Design the toothed wheel on which a 200 kg shuttle climbs its rack: four per vehicle, 400 a year.

It runs in a steel rack of module 3, 20 mm wide, and is driven by a 20-tooth gear of the same module and width, 75 mm away between centres. It turns on a fixed 25 mm axle, on two 6005 bearings (47 mm outside, 12 mm wide) whose inner rings are held 2 mm apart. The plates on either side are 30 mm apart, centred on the rack.

Tooth load is 490 N in a steady climb, 815 N at worst while a box is picked, and 2,340 N at the drive's peak. Speed is 100 rpm, over 14 m of rack. The warehouse is dry, but the rack is open to dust.

Centre distance and mating gear fix the count: 2 x 75/3 - 20 = 30 teeth, on a 90 mm pitch circle.

At the drive's peak the root stress is 2,340/(20 x 3 x 0.36) = 108 MPa, which is modest. Wear in an open rack matters more, so the teeth are hobbed in 42CrMo4 and induction hardened.

The teeth are 20 mm wide, like the rack. The body is 26 mm, for two 12 mm bearings and the 2 mm between them, and leaves 2 mm to each plate. Its hub is 76 mm across, below the 82.5 mm root circle, so the hob runs out freely.

The bearings press in from both sides against a 2 mm wide shoulder, 42 mm inside. Both seats are ground after hardening, in one holding, so they share an axis.

The model, in FreeCAD:

```python
"""Pinion. Runs in the upright's rack, on two 6005 bearings."""

import math
import FreeCAD as App
import Part
from FreeCAD import Vector

LEAD_IN, SEAT_GRIP = 0.5, 0.02                        # chamfer of a seat; interference of a bearing's outer ring
Z = Vector(0, 0, 1)
CLIMB_MODULE = 3
PINION_TEETH = 30
CLIMB_FACE = 20
BACKLASH = 0.15
PINION_HUB = 76
B6005 = (25, 47, 12)
RING = (30, 2)
PINION_W = 2 * B6005[2] + RING[1]
BOTH = (-1, 1)


def turned(*profile):
    """A solid of revolution about z from its (radius, z) outline."""
    points = [Vector(r, 0, z) for r, z in profile]
    return Part.Face(Part.makePolygon(points + points[:1])).revolve(Vector(0, 0, 0), Z, 360)


def gear_outline(module, teeth):
    """Involute teeth of 20 degrees, with one tooth on +x."""
    pitch = module * teeth / 2
    base, root, tip = pitch * math.cos(math.radians(20)), pitch - 1.25 * module, pitch + module
    involute = lambda r: math.tan(a := math.acos(min(base / r, 1))) - a
    half = lambda r: (math.pi * module / 2 - BACKLASH) / (2 * pitch) + involute(pitch) - involute(r)
    polar = lambda r, a: Vector(r * math.cos(a), r * math.sin(a), 0)
    low, step = max(base, root), 2 * math.pi / teeth
    radii = [low + (tip - low) * (k / 4) ** 1.5 for k in range(5)]
    edges = []
    for a in (k * step for k in range(teeth)):
        sides = []
        for s in BOTH:
            side = []
            if low > root:
                side.append(Part.makeLine(polar(root, a + s * half(low)), polar(low, a + s * half(low))))
            flank = Part.BSplineCurve()
            flank.interpolate([polar(r, a + s * half(r)) for r in radii])
            side.append(flank.toShape())
            sides.append(side)
        edges += sides[0]
        edges.append(Part.Arc(polar(tip, a - half(tip)), polar(tip, a), polar(tip, a + half(tip))).toShape())
        edges += sides[1][::-1]
        edges.append(Part.Arc(polar(root, a + half(low)), polar(root, a + step / 2), polar(root, a + step - half(low))).toShape())
    return Part.Face(Part.Wire(edges))


def pinion_blank():
    """The turned shape; its tip chamfers run on past the teeth, and its seam lies in a tooth gap."""
    tip, face, end, hub, bore, c = CLIMB_MODULE * (PINION_TEETH + 2) / 2, CLIMB_FACE / 2, PINION_W / 2, PINION_HUB / 2, (B6005[1] - SEAT_GRIP) / 2, LEAD_IN
    half = [(bore - 2.5, RING[1] / 2), (bore, RING[1] / 2), (bore, end - c), (bore + c, end), (hub, end), (hub, face), (tip - 1, face), (tip + 1, face - 2)]
    blank = turned(*half, *[(r, -z) for r, z in half[::-1]])
    return blank.rotated(Vector(0, 0, 0), Z, 180 / PINION_TEETH)


outline = gear_outline(CLIMB_MODULE, PINION_TEETH)
upper, lower = [outline.extrude(Vector(0, 0, s * PINION_W / 2)) for s in BOTH]
pinion = upper.fuse(lower).removeSplitter()
pinion = pinion.common(pinion_blank())

result = pinion
Part.show(result)
```
